In a ball screw stage this block holds the screw's fixed end and takes all its thrust, 2,260 N either way. The datum is the screw's axis, with x = 0 at the motor-side face of the bearings.

- Two angular contact bearings, 28 x 8 each, from x = 0 to 16; inner rings 17.4 outside.
- Towards the motor: a collar 15 across to x = -16.5, with a 15 x 21 x 3 lip seal on it, then a locknut 20 across to x = -27.5. The locknut's M3 set screw, at x = -25, is reached from one side.
- A cover clamps the outer rings from x = 13.6 on, with M3 screws at ±13.5 across and ±12 in height.
- Base 28 below the axis, with M5 threads in sliding bars at ±15 across, 15 apart along x, and 6 mm dowel holes at x = -20 and 8.
- The table passes 18 above; 56 is free across.
- 600 a year.

Height decides this part. The table passes 18 mm above the axis and the bearings take 14 mm. The top stands at 16.5 mm, which leaves a 2.5 mm roof and 1.5 mm of air. So thin a roof calls for C45, three times as stiff as aluminium, milled and blackened.

The block is 38 mm long and 50 mm wide. Its four M5 bolts stand at x = -19 and -4, ahead of the bearing seat, so that none passes it. Two pressed dowels, 28 mm apart, aim the block and back the bolts against thrust.

Foot and bearing seat are cut in one set-up. The seat is 13 mm deep for 16 mm of bearings, so the rear one stands out for the cover to clamp. The shoulder's bore is 19 mm and touches only the outer rings. In front, a 21 mm bore takes seal and locknut, and a groove 4 mm wide and 2 mm deep lets a key reach the set screw.

The part in CadQuery (millimetres):

```python
"""Bearing housing. The bore runs along z from the motor's side; +y is up.

z = 0 is the block's front, which is x = -25 in the brief; x runs across here.
"""

import cadquery as cq

AXIS_Z = 58  # height of the screw
EDGE = 0.5  # chamfer on plates and lead-in on bores
BREAK = 0.3  # lead-in on dowel holes, shoulders and pockets
PITCH = {2.5: 0.45, 3: 0.5, 4: 0.7, 5: 0.8, 6: 1, 8: 1.25}
TAP_DRILL = {3: 2.5, 4: 3.3, 5: 4.2, 6: 5, 8: 6.8}
CLEAR = {3: 3.4, 4: 4.5, 5: 5.3, 6: 6.6, 8: 9}
DOWEL_IN = 7
DOWEL_PRESS = 0.02
DOWEL_ROOM = 1.5  # depth past a dowel's end
BASE_H = 30
CELL = 30  # pitch of slots and cores
SEAT_Z = BASE_H  # milled seats of rails and bearing block
BLOCK_W = 50
BLOCK_L, BLOCK_TOP = 38, 74.5
BLOCK_ABOVE, BLOCK_BELOW = BLOCK_TOP - AXIS_Z, AXIS_Z - SEAT_Z
BOLT_FIRST, BOLT_PITCH, BOLT_Y = 6, 15, CELL / 2  # over the middle of the inner slots
BLOCK_BOLTS = [(BOLT_FIRST + k * BOLT_PITCH, side * BOLT_Y) for k in (0, 1) for side in (-1, 1)]
BOLT_THREAD = 5
BOLT_CBORE = 10
BOLT_SINK = 5.3
BLOCK_DOWEL_D = 6
BLOCK_DOWEL_INSET = 5
BLOCK_DOWEL_XS = [BLOCK_DOWEL_INSET, BLOCK_L - BLOCK_DOWEL_INSET]
BEARING_D = 28
SEAT_FLOOR = 25  # the bearings' shoulder, from the housing's front
SHOULDER_D = 19  # bears on the outer rings only
LIP_SEAL_D = 21
FRONT_SEAL_FLOOR = 15  # between the bolts
ACCESS_W, ACCESS_DEEP = 4, 2  # groove in the block's front, out to the +x side, for the locknut's set screw and its key
COVER_THREAD = 3
COVER_TAPPED = 7.5
COVER_SCREW_Y, COVER_SCREW_Z = 13.5, 12  # evenly about the bearings
COVER_SCREWS = [(i * COVER_SCREW_Y, j * COVER_SCREW_Z) for i in (-1, 1) for j in (-1, 1)]


def drilled_depth(d, tapped):
    """A blind tapped hole is drilled three pitches past its thread."""
    return tapped + 3 * PITCH[d]


front = cq.Workplane("XY")
back = cq.Workplane("XY", origin=(0, 0, BLOCK_L))
top = cq.Workplane("ZX", origin=(0, BLOCK_ABOVE, 0))
bottom = cq.Workplane("XZ", origin=(0, -BLOCK_BELOW, 0))
dowel_d = BLOCK_DOWEL_D - DOWEL_PRESS

housing = (
    cq.Workplane("XY")
    .box(BLOCK_W, BLOCK_ABOVE + BLOCK_BELOW, BLOCK_L, centered=(True, False, False))
    .translate((0, -BLOCK_BELOW, 0))
)
housing = housing.cut(front.circle(LIP_SEAL_D / 2).extrude(FRONT_SEAL_FLOOR))  # room for locknut and seal
housing = housing.copyWorkplane(back).cboreHole(SHOULDER_D, BEARING_D, BLOCK_L - SEAT_FLOOR)
housing = housing.faces("<Z").edges("%CIRCLE").chamfer(EDGE)
housing = housing.faces(">Z").edges("%CIRCLE").chamfer(BREAK)
housing = housing.cut(cq.Workplane("XY").box(BLOCK_W, ACCESS_W, ACCESS_DEEP, centered=(False, True, False)))
housing = (
    housing.copyWorkplane(back)
    .pushPoints(COVER_SCREWS)
    .cboreHole(TAP_DRILL[COVER_THREAD], COVER_THREAD, COVER_TAPPED, drilled_depth(COVER_THREAD, COVER_TAPPED))
)
housing = housing.copyWorkplane(top).pushPoints(BLOCK_BOLTS).cboreHole(CLEAR[BOLT_THREAD], BOLT_CBORE, BOLT_SINK)
housing = (
    housing.copyWorkplane(bottom)
    .pushPoints([(0, x) for x in BLOCK_DOWEL_XS])
    .cskHole(dowel_d, dowel_d + 2 * BREAK, 90, DOWEL_IN + DOWEL_ROOM)
)

result = housing
```
